Electrical contact face on a plastic wall. Two sit under a robot vacuum cleaner, where its dock charges it. Two sit on its removable bin and feed the fan.

Datum: the middle of the contact, on the wall's outer face.
- Wall 2.4 mm thick, with a slot at each end from 14.05 to 15.3 mm out, 4.4 mm wide.
- Dock pins may land up to 7 mm off the middle in either direction.
- On the bin, a sprung leaf 7 mm wide presses with about 2 N and slides across at every emptying.
- Carries 0.5 A at up to 24 V. A lead is joined behind the wall.
- Must stay bright in room air and dust, and not work loose.
- 400,000 a year.

At 400,000 a year a stamped strip is the cheapest contact, and it can carry its own fastening. Brass bends tightly and takes solder. Nickel plating keeps the face bright where pins and leaf rub.

The face is 29 x 17 mm, which gives a pin 8.5 mm each way across its narrow side, against the 7 mm asked. It is 0.4 mm thick, because the wall backs it.

A tab 4 mm wide leaves each end, turns down through its slot and is bent over behind the wall after fitting. It laps the plastic by 1.75 mm there, so no screw or glue is needed, and the lead joins the folded tab. The inside bend radius is 0.4 mm, equal to the thickness. Each tab's section is 1.6 mm², ample for 0.5 A. The corners are rounded by 0.8 mm.

CAD program (CadQuery, mm):

```python
"""Contact plate. A plated strip; its two tabs pass through the wall and are bent over behind it.

The origin is the middle of the exposed face; +z runs into the wall, whose outer face lies at z = 0.4.
"""

import cadquery as cq

WALL = 2.4
PLATE_L = 29
PLATE_W = 17
PLATE_T = 0.4
PLATE_CORNER = 0.8
TAB_W, TAB_L, PLATE_BEND = 4, 3, 0.4

x, behind, bend = PLATE_L / 2, WALL + PLATE_T, PLATE_BEND
outer = bend + PLATE_T
tab = (
    cq.Workplane("XZ")
    .moveTo(x - 2, 0)
    .lineTo(x, 0)
    .tangentArcPoint((outer, outer))
    .lineTo(x + outer, behind + PLATE_T - outer)
    .tangentArcPoint((-outer, outer))
    .lineTo(x + outer - TAB_L, behind + PLATE_T)
    .lineTo(x + outer - TAB_L, behind)
    .lineTo(x, behind)
    .tangentArcPoint((bend, -bend))
    .lineTo(x + bend, PLATE_T + bend)
    .tangentArcPoint((-bend, -bend))
    .lineTo(x - 2, PLATE_T)
    .close()
    .extrude(TAB_W / 2, both=True)
)

plate = (
    cq.Workplane("XY")
    .rect(PLATE_L, PLATE_W)
    .extrude(PLATE_T)
    .edges("|Z")
    .fillet(PLATE_CORNER)
    .union(tab)
    .union(tab.mirror("YZ"))
)

result = plate
```
